- Purpose: hold the outer rings of two ball bearings apart in the housing of a small vertical spindle.
- Bearings: 15 × 24 × 5 mm. The facing sides of their outer rings are 27 mm apart, and each ring's side runs from 18.4 to 24 mm diameter.
- Housing: a plain 24 mm bore. The part slides in from above between the bearings.
- Inside it, a sleeve of 17.5 mm diameter turns at 250 rpm and holds the inner rings the same distance apart.
- A plate on top clamps the whole stack with up to 1 kN.
- Any difference in length between this part and the inner sleeve loads the bearings or takes away their play.
- Dry, clean, room temperature; 25 a year.

Length is what matters here. The ring is 27 mm long and is faced to the same length as the inner sleeve, so the clamped bearings keep the play they were made with.

The outside is 23.8 mm, which slides freely in the 24 mm bore. The bore is 21 mm and leaves 1.75 mm all round the turning sleeve. Between them is a 1.4 mm wall that bears only on the outer rings. Its section is π/4 × (23.8² − 21²) = 99 mm², so 1 kN gives about 10 MPa, and 6061 is ample.

It is turned and bored from bar, with both ends square to the bore, then tumbled to take off burrs that would hold the rings apart.

The model, in CadQuery:

```python
"""Bearing spacer."""

import cadquery as cq

SPACER_BORE = 21
SPINDLE_BEARING, HOUSING_Z = (15, 24, 5, 17.9), (434, 474)  # 6802

BEARING_Z = (HOUSING_Z[0] + 3, HOUSING_Z[1] - SPINDLE_BEARING[2])


def ring(inside, outside, high):
    return cq.Workplane("XY").circle(outside / 2).circle(inside / 2).extrude(high)


bore = SPACER_BORE
outside = SPINDLE_BEARING[1] - 0.2

result = ring(bore, outside, BEARING_Z[1] - BEARING_Z[0] - SPINDLE_BEARING[2])
```
